- Seals a flat glass pane on the steel rim of a vacuum oven's door opening; 300 a year.
- Groove in the rim: a square ring, 318 mm across its inner edge with R16 corners. Mouth 11 mm wide, 5 mm deep, sides undercut at 76 degrees.
- Datum: the groove's floor. With the door shut and no vacuum, the pane stands at 9 mm.
- Springs press the pane with only 65 N in all. The rim may be warped by 0.2 mm, yet pumping must start without a push.
- Under vacuum the pane presses with 11 kN, and glass must not touch steel.
- The rim's outer edge is 362 mm square.
- About 185 °C in use, briefly 220 °C. Water vapour and nitrogen.
- The user pulls it out by hand for cleaning.

Two jobs with very different forces call for two features in one ring. A body 11 mm wide stands 4 mm out of the groove and bears the vacuum: 11 kN on about 14,000 mm² is 0.8 MPa. A thin lip makes the first seal.

The lip reaches 7 mm outwards and rises 2 mm above the body, tapering from 1.8 to 1 mm. It should lie flat with about 15 N, to be tested, so the springs can press it down round a warped rim. Air from outside gets under it and pushes it on the glass. Its outer edge is 354 mm square, inside the rim's.

The foot fills the dovetail, 13.5 mm wide at the floor, so heat swelling cannot lift it out, while soft rubber still pulls free. Silicone of 50 Shore A bears the heat. Compression moulding makes the ring in one piece, without a joint in the lip.

The model, in build123d:

```python
"""Gasket. 50 Shore A. The dovetail holds it hot or cold; the lip makes the first seal with 15 N, and the body bears the vacuum's load."""

from math import radians, tan
from build123d import *

GASKET_IN, GASKET_R, GASKET_W, GASKET_H, GROOVE_DEPTH, DOVETAIL = 318, 16, 11, 9, 5, 76
UNDERCUT = GROOVE_DEPTH / tan(radians(DOVETAIL))
GROOVE = [(0, GROOVE_DEPTH), (-UNDERCUT, 0), (GASKET_W + UNDERCUT, 0), (GASKET_W, GROOVE_DEPTH)]
SEAL_REACH, SEAL_RISE, SEAL_ROOT, SEAL_TIP = 7, 2, 1.8, 1  # the gasket's lip


def hoop(size, r, *section):
    """A ring on a rounded square, from (outward, z) corners."""
    with BuildPart() as p:
        with BuildSketch(mode=Mode.PRIVATE) as square:
            RectangleRounded(size, size, r)
        with BuildSketch(Plane.XZ):
            Polygon(*[(size / 2 + out, z) for out, z in section], align=None)
        sweep(path=square.wire())
    return p.part


tip, top = GASKET_W + SEAL_REACH, GASKET_H + SEAL_RISE
lip = [(GASKET_W, GASKET_H - SEAL_ROOT), (tip, top - SEAL_TIP), (tip, top), (GASKET_W, GASKET_H)]

result = hoop(GASKET_IN, GASKET_R, *GROOVE, *lip, (1, GASKET_H), (0, GASKET_H - 1))
```
